Design the upright lengthwise plate of a 30 t carrier's chassis; 80 are needed a year. Heights are from the floor and lengths from the vehicle's middle. It stands on a bottom plate whose top is at 100 mm and which ends at ±1,607, and crosses six upright plates, 15 mm thick, at ±600, ±1,600 and ±2,670. Wheel sets are centred at ±2,150, 270 mm to one side of it; they sweep a circle of 500 mm radius, with round tyres, 400 in diameter, reaching 440 high. Each pushes up with up to 125 kN, shared by two such plates. Platform beams 200 wide come down to 522 at ±590, and others to 572. Hydraulic hoses must pass through, and an M12 x 1 sensor sits at 1,375, 442 high.

The plate has to be deep for stiffness yet let the wheels turn through it. I laser cut it from 15 mm S355, 5,355 long and 462 high, up to 562, which leaves 10 under the platform beams.

The arches are 900 wide and 448 high. At this plate the swept circle is about 852 wide, so some 24 mm remain at each end and 8 above the tyres. The 114 mm left over an arch carries 62.5 kN of shear: 62,500 / (114 x 15) = 37 MPa. Bending there is shared with the neighbouring plates and is to be strain-gauged. The arch corners have R180, which the round tyres clear, as they are low where they reach furthest.

Slots of 15.8 mm run halfway down from the top, so the cross plates, slotted from below, drop in, and the inner four locate themselves for welding. At ±2,670 the slot is open at the plate's end and leaves only a step, so the two end cross plates must be clamped against it before they are welded. Two notches down to 512 clear the lower beams. Five 180 mm holes pass hoses and save weight. Their edges and the arches' are broken by 0.5 mm.

CAD program (OpenSCAD, mm):

```openscad
// Web. Girder web, arched over the wheel bays, slotted from above for the cross members and notched for the deck's middle beams.

$fn = 192;

LOW_TOP = 512;
EDGE_BREAK = 0.5;  // a dressed plate has this chamfer on the cut edges that a hand meets
BELLY_Z = 90;
BELLY_T = 10;
FRAME_TOP = 562;
FRAME_T = 15;
SLOT_PLAY = 0.8;
FRAME_Z = BELLY_Z + BELLY_T;
SET_Y = 2150;
MEMBER_Y = [-2670, -1600, -600, 600, 1600, 2670];
FRAME_END = MEMBER_Y[5] + FRAME_T / 2;
ARCH_W = 900;
ARCH_TOP = 448;
ARCH_R = 180;
HOSE_Y = 1390;
HOSE_Z = 330;
HOSE_HOLE = 180;
LIGHTENING_Y = [-950, 0, 950];
DECK_L = 6000;
DECK_TOP = 680;
BORDER = 100;
LID_T = 8;
LID_ROWS = 5;
ROW = (DECK_L - BORDER) / LID_ROWS;
LID_Z = DECK_TOP - LID_T;
BEAM_A = 200;
CYLINDER_Y = 1500;
GUIDE_Y = 1250;
JACK_T = 30;
JACK_Y = (CYLINDER_Y + GUIDE_Y) / 2;
JACK_Z = LID_Z - BEAM_A - JACK_T;
LIFT_SWITCH_Y = JACK_Y;
DOWN_SWITCH_Z = JACK_Z;
SWITCH_D = 12;
eps = 0.01;

function sides(v) = [-v, v];

// A rectangle between limits, with rounded corners if r is given.
module span(x0, x1, y0, y1, r = 0) {
    offset(r = r) offset(delta = -r)
        translate([x0, y0]) square([x1 - x0, y1 - y0]);
}

// An opening through the plate, chamfered on both faces; its corners have radius r about the spots.
module dressed_opening(r, spots = [[0, 0]]) {
    hull()
        for (p = spots)
            translate([p[0], p[1], -eps]) cylinder(r = r, h = FRAME_T + 2 * eps);

    translate([0, 0, FRAME_T / 2])
        for (face = [0, 1])
            mirror([0, 0, face])
                hull()
                    for (p = spots)
                        translate([p[0], p[1], -FRAME_T / 2 - eps])
                            cylinder(r1 = r + EDGE_BREAK + eps, r2 = r - eps, h = EDGE_BREAK + 2 * eps);
}

module arch() {
    dressed_opening(ARCH_R, [
        for (x = sides(ARCH_W / 2 - ARCH_R), y = sides(ARCH_TOP - ARCH_R)) [x, y]
    ]);
}

module profile() {
    difference() {
        span(-FRAME_END, FRAME_END, FRAME_Z, FRAME_TOP);

        // slots for the cross members
        for (y = MEMBER_Y)
            translate([y, FRAME_TOP])
                square([FRAME_T + SLOT_PLAY, FRAME_TOP - FRAME_Z], center = true);

        // notches for the deck's middle beams
        for (y = sides(ROW / 2))
            span(y - BEAM_A / 2 - 15, y + BEAM_A / 2 + 15, LOW_TOP, DECK_TOP, 25);

        // switch hole
        translate([LIFT_SWITCH_Y, DOWN_SWITCH_Z]) circle(d = SWITCH_D);
    }
}

module web() {
    difference() {
        linear_extrude(FRAME_T) profile();

        for (y = sides(SET_Y))
            translate([y, 0, 0]) arch();

        for (y = concat(sides(HOSE_Y), LIGHTENING_Y))
            translate([y, HOSE_Z, 0]) dressed_opening(HOSE_HOLE / 2);
    }
}

web();
```
